- Closes the open end of a hollow sweeping roller and carries that end in a ball bearing. The drive is at the other end.
- Datum: the roller tube's end face. The tube is ABS, with a 16.8 mm bore that stays straight for 3 mm.
- Two slots, open at that face between radii of 10 and 14.5 mm, hold rubber blades that end 1 mm inside it.
- The bearing, 4 × 9 × 4 mm, begins 4 mm outside the datum. Its inner ring is 5.6 mm across; nothing may touch the outer ring.
- Beyond a radius of 8 mm, a fixed wall stands 2.6 mm outside the datum.
- It turns at 1,200 rpm. A jam puts up to 8 N sideways on the bearing.
- Hair and grit all round. 50,000 a year.

ABS bonds well to the ABS tube, and the loads allow it. A jam's 8 N act 2 mm from the shoulder on a stub 4.09 mm thick: 16 N·mm / 6.7 mm³ = 2.4 MPa.

The stub is 0.09 mm over the bearing's bore, for a press fit, and its tip is tapered to start it. A 5.4 mm shoulder fills the 2 mm between flange and bearing and touches only the inner ring.

The flange is 2 mm thick, which leaves 0.6 mm to the fixed wall. With a diameter of 26 mm it covers most of the two slots' ends, so the blades can't creep out.

Inside the tube, a hollow plug of 16.7 mm leaves a thin film for adhesive. It is 5 mm long and tapers beyond the straight part of the bore. Being hollow, it keeps its own wall even and free of sinks. The stub and shoulder are solid, 4.09 and 5.4 mm thick on a 2 mm flange, and can still sink: gauge the bearing's seat on the first mouldings.

The model, in CadQuery:

```python
"""Roller cap. z = 0 is the roller's middle: the tube's end face, the datum, is at z = -70, and the bearing lies beyond it toward -z."""

import cadquery as cq

THIN = 2.0
SEAT_GRIP = 0.09
ROLLER_HALF = 72
SMALL_BEARING = (4, 9, 4)
BLOCK_X = (-79.5, -74)

CORE_END = ROLLER_HALF - THIN
CORE_BORE = 16.8
CAP_R = 13

plug, stub = (CORE_BORE - 0.1) / 2, (SMALL_BEARING[0] + SEAT_GRIP) / 2
z0, z1 = BLOCK_X[1], -ROLLER_HALF
cap = (
    cq.Workplane("XZ")
    .polyline([
        (0, z0 - 4), (1.7, z0 - 4), (stub, z0 - 3.7), (stub, z0),
        (2.7, z0), (2.7, z1), (CAP_R, z1), (CAP_R, -CORE_END),
        (plug, -CORE_END), (plug, 2.8 - CORE_END),
        (plug - 0.4, 5 - CORE_END), (plug - 1.6, 5 - CORE_END),
        (plug - 1.8, -CORE_END), (0, -CORE_END),
    ])
    .close()
    .revolve(360, (0, 0, 0), (0, 1, 0))
)

result = cap
```
